Column between a robot's deck and its arm.

Requirements:
- Spans 384 mm from the top of a base flange to the underside of a head disc, 196 mm in diameter.
- The flange's countersunk M10 screws lie on a 226 mm circle, with heads 22.4 across that must stay accessible.
- Carries 260 N m of bending from any side and about 50 kg.
- Tilt at the top below 0.2 mrad, since the arm reaches 1.17 m.
- Cables rise inside, through a 60 mm hole in the head.
- On one side, directly under the head, an opening 75 wide and 66 high for connectors.
- 300 a year.

Tilt decides this part, not strength. A 190 x 6 tube has a second moment of 14.7 million mm⁴, so 260 N m over 384 mm tilts it 0.1 mrad, half of what is allowed. Even beside the opening the stress stays under 3 MPa, so the softening from welding 6061 doesn't matter.

The diameter also suits both ends. The head disc overhangs it by 3 mm, which leaves a 2 mm ledge for a weld inside the disc's 1 mm chamfer, and there is nearly 7 mm to the flange's screw heads.

It is stock tube, sawn to length. The connector opening runs out through the top end, so it is one notch milled with the tube in vee blocks, and the head disc closes its upper side. Its lower corners have a 6 mm radius.

The model, in CadQuery:

```python
"""Pedestal tube."""

import cadquery as cq

PEDESTAL_D = 190
PEDESTAL_WALL = 6
PEDESTAL_H = 384
PEDESTAL_WINDOW = (75, 66)

w, h = PEDESTAL_WINDOW
window = (
    cq.Workplane("YZ", origin=(0, 0, PEDESTAL_H - h))
    .rect(w, 2 * (h + 20))
    .extrude(-PEDESTAL_D)
    .intersect(
        cq.Workplane("XY", origin=(0, 0, PEDESTAL_H - h))
        .rect(3 * PEDESTAL_D, 3 * PEDESTAL_D)
        .extrude(h + 20)
    )
    .edges("|X")
    .fillet(6)
)

tube = (
    cq.Workplane("XY")
    .circle(PEDESTAL_D / 2)
    .circle(PEDESTAL_D / 2 - PEDESTAL_WALL)
    .extrude(PEDESTAL_H)
    .cut(window)
)

result = tube
```
